In a toy boxing arm, a moulded ABS link pulls on the forearm's tail, and this part is the pivot between them. Take the tail's face as datum. Into the tail goes a 3 mm bore 3.3 mm deep, then a slot 2.9 by 1.7 mm through a ledge 1.2 mm thick, with open room behind. Outside the face, the link's eye has a 3.15 mm hole that bears from 1.25 to 3.25 mm out; beyond that it opens into a 5.2 mm recess.

The link swings with every punch and carries about 30 N when the fist is blocked. A child fits the part from the link's side and must be able to remove it, but it may not work loose. Two per robot, 120,000 a year.

Thirty newtons act in the middle of the eye, 2.25 mm from the face, so the pin's 2.84 mm core, where it enters the tail, sees about 30 × 2.25 / 2.25 = 30 MPa in bending. Acetal carries that, and it runs against the ABS eye with less wear than ABS on ABS.

The journal is 3.4 mm long, which leaves 0.15 mm between the eye and a 4.8 mm head that sits in the recess. Next comes a seat with four crush ribs that takes up the play in the tail's bore. Beyond it a flat bit passes the slot and locks behind the ledge after a quarter turn. The neck in the slot is 1.6 mm square: two rounded corners click through as it turns, and two sharp ones stop it there. A slot in the head takes a screwdriver.

It is moulded lying in the parting face, which forms the flats of neck and bit without slides.

The model, in OpenSCAD:

```openscad
/* Link pin, along x from the underside of its head (x = 0) into the tail, whose face lies at x = 3.4.
LINK_X (the middle of the link's eye) and TAIL_X (the tail's face) are counted outward from the arm's own origin; only their difference matters here. */

$fn = 96;

BORE_DRAFT = 0.5;
// a peg's crush ribs over its socket, their width, and the socket over the peg's core
TIGHT = 0.095;
RIB = 0.4;
CORE_PLAY = 0.16;
LEAD = 0.3;  // lead-in on pegs, sockets and bores
// the quarter-turn lock of caps and pivot pins
KEY_LEDGE = 1.2;
KEY_BIT = 1.4;
KEY_PLAY = 0.1;
KEY_CLICK = 0.06;
LINK_X = 17.25;
PIN_D = 3;
TAIL_X = 15;
LINK_PIN_X = LINK_X + 1.15;
eps = 0.01;

// The modules build along z; the pin is laid along x at the end.

module prism(start, end) {
    translate([0, 0, start]) linear_extrude(end - start) children();
}

// A revolve about z; profile: [diameter, level].
module round_of(profile) {
    rotate_extrude()
        polygon(concat(
            [[0, profile[0][1]]],
            [for (p = profile) [p[0] / 2, p[1]]],
            [[0, profile[len(profile) - 1][1]]]
        ));
}

function taper(length, draft) = 2 * abs(length) * tan(draft);

// A round core with four raised ribs, which crush in a socket of d, so that the boss round it is hardly stretched.
module peg(d, root, tip, draft = BORE_DRAFT) {
    small = d - taper(tip - LEAD - root, draft);
    intersection() {
        round_of([[d + TIGHT, root], [small + TIGHT, tip - LEAD], [small + TIGHT - 2 * LEAD, tip]]);
        union() {
            round_of([
                [d - CORE_PLAY + taper(LEAD, draft), root - LEAD],
                [small - CORE_PLAY - taper(2 * LEAD, draft), tip + LEAD]
            ]);
            prism(root - LEAD, tip + LEAD) {
                square([2 * d, RIB], center = true);
                square([RIB, 2 * d], center = true);
            }
        }
    }
}

// A circle with two flats, lying along y, with a lead-in at its end.
module blade(d, thick, start, end) {
    half = thick / 2;
    intersection() {
        round_of([[d, start], [d, end - LEAD], [d - 2 * LEAD, end]]);
        rotate([90, 0, 0])
            linear_extrude(2 * d, center = true)
                polygon([
                    [-half, start - 1], [half, start - 1],
                    [half, end - LEAD], [half - LEAD, end],
                    [LEAD - half, end], [-half, end - LEAD]
                ]);
    }
}

// A quarter-turn pin from its head: a journal, a ribbed seat, a neck, and the bit that lies behind the keyhole's ledges.
// The neck is square: two rounded corners click through the slot as it turns, and the two sharp ones stop it there.
module key(d, run) {
    length = d / 2 + 1.7;  // of the key's seat
    width = d / 2 + 0.1;   // of its neck and bit
    seat = run + length;
    half = width / 2;
    bit = seat + KEY_LEDGE + 2 * KEY_PLAY;
    cam = half - (KEY_PLAY / 2 + KEY_CLICK) / (sqrt(2) - 1);

    round_of([[d, -eps], [d, run]]);
    peg(d, run, seat);
    prism(seat - eps, bit + eps)
        hull() {
            polygon([[half, half], [cam - half, half], [-half, -half], [half - cam, -half]]);
            translate([cam - half, half - cam]) circle(cam);
            translate([half - cam, cam - half]) circle(cam);
        }
    blade(d - 0.2, width, bit, bit + KEY_BIT);
}

module pin_head(d) {
    difference() {
        round_of([[d - 0.8, -1.4], [d, -1], [d, 0]]);
        prism(-2, -0.9) square([8, 0.8], center = true);
    }
}

rotate([90, 0, 90]) {
    pin_head(4.8);
    key(PIN_D, LINK_PIN_X - TAIL_X);
}
```
